The lid closes the slide-in battery pack of a toy drone for good; no user may reach the cell. Datum in mm: x from the pack's nose toward the tail, z up from the tray's rim, y from the middle.
- Tray: ABS, walls 0.95 thick, outer half width 9.4 at the nose and 10.4 from x 4 on. Its own end plate stands at x 47.15 and rises past the lid.
- Cell: 17 wide, its long edges rounded 1.5; its top stays 0.6 below the rim.
- Socket: 5.8 wide and 2.6 high, from x -0.1 to 5.4, with a flange 7.8 wide from x 1.2 to 2.0. The aircraft's plug pushes it aft and pulls it forward at each change.
- Hatch in the hull: half width 10.6 up to z 1.5, then sloping in to 8.1 at z 4.0. The pack must enter one way up only, and find its way in without care.
- Falls from 1 m, 0 to 40 °C. Yearly need: 50,000.

A permanent joint to an ABS tray points to ABS and ultrasonic welding, which adds no screws and leaves nothing to undo. The lid is a moulded shell 3.8 mm high with 1.1 mm walls, open at the tail, where the tray's plate closes it.

A ridge 0.44 mm wide and 0.3 mm high runs along the rim, over the middle of the tray's wall. It melts first and makes the weld. It stops at the socket, where there is no wall to join. Four tabs reach 0.8 mm into the tray, 0.04 mm clear of its walls, to hold the lid in line under the welding horn. Until the 0.3 mm ridge melts the lid stands on it, and the tabs are then 0.5 mm in; tabs of 0.5 mm would start with only 0.2 mm. At 0.8 mm they still clear the cell's rounded edges by 0.2 mm. They bear on the tray's side walls only and do not stop the lid from sliding forward, so the welding nest has a stop for the lid's nose, on either side of the socket.

The front wall has an opening for the socket and holds its flange against the forward pull. A rib just behind the socket takes the push of the plug.

The upper edges have 2.4 mm chamfers to match the hatch's sloping corners, so a pack turned over is stopped. The nose tapers in plan and is bevelled on top to find the opening.

The part in CadQuery (millimetres):

```python
"""Battery lid. Four tabs set it on the tray, and a rib holds the socket. Welded ultrasonically, in a nest that stops its nose: the ridge on its rim is drawn as moulded, and melts into the tray's rim. Drawn in its place in the aircraft: the pack's nose is at x -12, the tray's rim at z 24"""

import math
import cadquery as cq

DRAFT = 1  # degrees, on moulded walls; ribs and bores take less
WALL = 0.95  # walls of hull and battery tray, as light as ABS fills
STOUT = 1.1  # walls of belly, arm covers, camera pod and battery lid
INSIDE_R = 0.5
TAIL_X = 35.1
CASE_X = -12
CASE_Y = 10.4
CASE_SEAM = 24
CASE_TOP = 27.8
LEAD_IN, LEAD_IN_L, TAPER_L = 0.9, 1.6, 4  # the pack's nose is drawn in all round
KEY_CHAMFER = 2.4  # on the pack's upper edges and in the hatch's upper corners: it enters one way up only
RIDGE_W, RIDGE_H = 0.44, 0.3  # energy director on the lid's rim
TAB_DEEP = RIDGE_H + 0.5  # reach of the lid's tabs into the tray: 0.5 while the lid still stands on its ridge
SOCKET_L = 5.5
SOCKET_W = 5.8


def tan(degrees):
    return math.tan(math.radians(degrees))


def rect(x0, x1, y0, y1):
    return [(x0, y0, 0), (x1, y0, 0), (x1, y1, 0), (x0, y1, 0)]


def plan(points, z, inset=0):
    """Wire of a convex, counter-clockwise outline (x, y, corner radius) at height z, drawn in by inset."""
    corners = []
    for before, here, after in zip(points[-1:] + points[:-1], points, points[1:] + points[:1]):
        p = cq.Vector(here[0], here[1], z)
        u = (p - cq.Vector(before[0], before[1], z)).normalized()
        v = (cq.Vector(after[0], after[1], z) - p).normalized()
        inward = cq.Vector(-u.y - v.y, u.x + v.x, 0) * (1 / (1 + u.dot(v)))
        p = p + inward * inset
        if here[2]:
            r = here[2] - inset
            reach = r * u.cross(v).Length / (1 + u.dot(v))
            centre = p + inward * r
            corners.append((p - u * reach, centre + (p - centre).normalized() * r, p + v * reach))
        else:
            corners.append((p,))
    edges = []
    for a, b in zip(corners, corners[1:] + corners[:1]):
        if len(a) == 3:
            edges.append(cq.Edge.makeThreePointArc(*a))
        edges.append(cq.Edge.makeLine(a[-1], b[0]))
    return cq.Wire.assembleEdges(edges)


def block(points, z0, z1, inset=0, draft=DRAFT, parting=None):
    """A drafted block, which has the outline's size at the parting (z0 if none is named). A negative draft widens it from z0, for ribs and pockets sized at their tip."""
    parting = z0 if parting is None else parting
    wires = [plan(points, z, inset + abs(z - parting) * tan(draft)) for z in (z0, z1)]
    return cq.Workplane(obj=cq.Solid.makeLoft(wires, True))


CASE_END = TAIL_X + 0.05
CASE_NOSE = [(CASE_X, CASE_Y - LEAD_IN - 0.1, 2), (CASE_X + TAPER_L, CASE_Y, 6)]
SOCKET_X = CASE_X - 0.1


def case_plan(end):
    half = [*CASE_NOSE, (end, CASE_Y, 0)]
    return [(x, -y, r) for x, y, r in half] + half[::-1]


def key_chamfers(inset=0):
    """The chamfers along the lid's upper edges, as a tool to cut with."""
    y = CASE_Y + 1 - inset * math.sqrt(2)
    return (
        cq.Workplane("YZ", origin=(CASE_X - 1, 0, 0))
        .polyline([(y, CASE_TOP - KEY_CHAMFER - 1), (y - KEY_CHAMFER - 2, CASE_TOP + 1), (y, CASE_TOP + 1)])
        .close()
        .extrude(CASE_END + 4 - (CASE_X - 1))
        .mirror("XZ", union=True)
    )


lid_room = (
    block(case_plan(CASE_END + 3), CASE_SEAM, CASE_TOP - STOUT, STOUT)
    .cut(key_chamfers(STOUT))
    .edges("|X and >Z")
    .fillet(3 * INSIDE_R)
    .edges()
    .filter(lambda e: e.BoundingBox().zmin > CASE_SEAM + 0.1 and e.Center().x < CASE_END)
    .fillet(STOUT / 2)
    .union(block(rect(CASE_X - 2, CASE_X + 2, -SOCKET_W / 2 - 0.2, SOCKET_W / 2 + 0.2), CASE_SEAM, CASE_TOP - STOUT, draft=3))
)

ridge = (
    block(case_plan(CASE_END - 0.05), CASE_SEAM, CASE_SEAM - RIDGE_H, (WALL - RIDGE_W) / 2, 30)
    .cut(block(case_plan(CASE_END + 3), CASE_SEAM, CASE_SEAM - RIDGE_H, (WALL + RIDGE_W) / 2, -30))
    .cut(block(rect(CASE_X - 1, CASE_X + 2, -SOCKET_W / 2 - 1, SOCKET_W / 2 + 1), CASE_SEAM, CASE_SEAM - 1, draft=0))
)

lid = block(case_plan(CASE_END - 0.05), CASE_SEAM, CASE_TOP).cut(lid_room)
for x in (CASE_X + TAPER_L + 2, CASE_END - 4):
    tab = block(
        rect(x - STOUT / 2, x + STOUT / 2, CASE_Y - WALL - 1.3, CASE_Y - WALL - 0.05),
        CASE_SEAM - TAB_DEEP, CASE_TOP - 0.5, draft=-0.6,
    )
    root = block(
        rect(x - STOUT / 2, x + STOUT / 2, CASE_Y - WALL - 0.5, CASE_Y - 0.4),
        CASE_SEAM, CASE_TOP - 0.5, draft=-0.6, parting=CASE_SEAM - TAB_DEEP,
    )
    lid = lid.union(tab.mirror("XZ", union=True)).union(root.mirror("XZ", union=True))
lid = lid.union(
    block(rect(SOCKET_X + SOCKET_L + 0.05, SOCKET_X + SOCKET_L + 0.05 + STOUT, -1, 1), CASE_SEAM, CASE_TOP - 0.5, draft=0)
)

# the chamfer on the upper edge of the pack's nose
slope = LEAD_IN / LEAD_IN_L
deep = LEAD_IN - 0.3
lead_in = (
    cq.Workplane("XZ")
    .polyline([
        (CASE_X - 1, CASE_TOP - deep - slope),
        (CASE_X + deep / slope + 1, CASE_TOP + slope),
        (CASE_X - 1, CASE_TOP + slope),
    ])
    .close()
    .extrude(60, both=True)
)

result = lid.cut(key_chamfers()).cut(lead_in).union(ridge)
```
